Owners raise the chimney of their lantern with one finger to get at the glass. They need a ring for it on top of the cap.

A clip at the cap's centre holds the ring. Its tunnel is 6 mm long, 2.8 mm wide and 3.2 mm high above the cap's floor, and the ring must turn in it from one side to the other. The clip is closed over the ring, so no end of the ring needs to be threaded through. The cap has a radius of 35 mm, and the ring may not stick out beyond it when it lies down.

Leave at least 22 mm clear for a finger. The pull is up to 30 N. The ring lives outdoors on a cap that reaches 180 °C, though it is used cold. Quantity: 200,000 a year.

I form the ring from 2 mm spring-steel wire and paint it black. The bow has a centreline radius of 14.5 mm, which leaves about 26 mm clear for the finger. Lying down, it reaches 29 mm from the clip, inside the cap's edge.

One side is straight for 8 mm, with 4 mm bends at its ends. The straight turns in the 6 mm tunnel like a hinge pin. A round bow would turn there too, as it needs only 2.3 mm of the 2.8 mm width, but it could slide round through the clip; the straight seats flat against the clip when pulled. The wire's ends meet in its middle with a 0.2 mm gap, so the clip hides them and no weld is needed.

Because the ring is open there, each half carries 15 N alone. At its widest point the lever from the clip's edge is 11.5 mm, and the stress is 15 × 11.5 / 0.785 = 220 MPa. Mild steel yields at about 235 MPa, so a hard tug could leave it bent; spring steel has ample reserve.

CAD program (FreeCAD, mm):

```python
"""Pull ring."""

from math import asin, cos, sin
import FreeCAD as App
import Part
from FreeCAD import Vector

play = 0.1  # half the gap between the wire's ends
ring_wire = 2
ring_r = 14.5
ring_flat = 8


def ring_path():
    bend = 2 * ring_wire
    lean = asin(ring_flat / 2 / (ring_r - bend))
    mid_x = bend * (cos(lean / 2) - 1)
    mid_y = ring_flat / 2 + bend * sin(lean / 2)
    end_x = bend * (cos(lean) - 1)
    end_y = ring_flat / 2 + bend * sin(lean)
    far_x = -bend - (ring_r - bend) * cos(lean) - ring_r

    start = Vector(0, play, 0)
    flat_top = Vector(0, ring_flat / 2, 0)
    arc_top = Vector(end_x, end_y, 0)
    arc_bottom = Vector(end_x, -end_y, 0)
    flat_bottom = Vector(0, -ring_flat / 2, 0)
    end = Vector(0, -play, 0)
    curves = [
        Part.LineSegment(start, flat_top),
        Part.Arc(flat_top, Vector(mid_x, mid_y, 0), arc_top),
        Part.Arc(arc_top, Vector(far_x, 0, 0), arc_bottom),
        Part.Arc(arc_bottom, Vector(mid_x, -mid_y, 0), flat_bottom),
        Part.LineSegment(flat_bottom, end),
    ]
    return Part.Wire([c.toShape() for c in curves])


path = ring_path()
d = ring_wire

profile = Part.Wire(Part.Circle(Vector(0, play, 0), Vector(0, 1, 0), d / 2).toShape())
result = path.makePipeShell([profile], True, False)
Part.show(result)
```
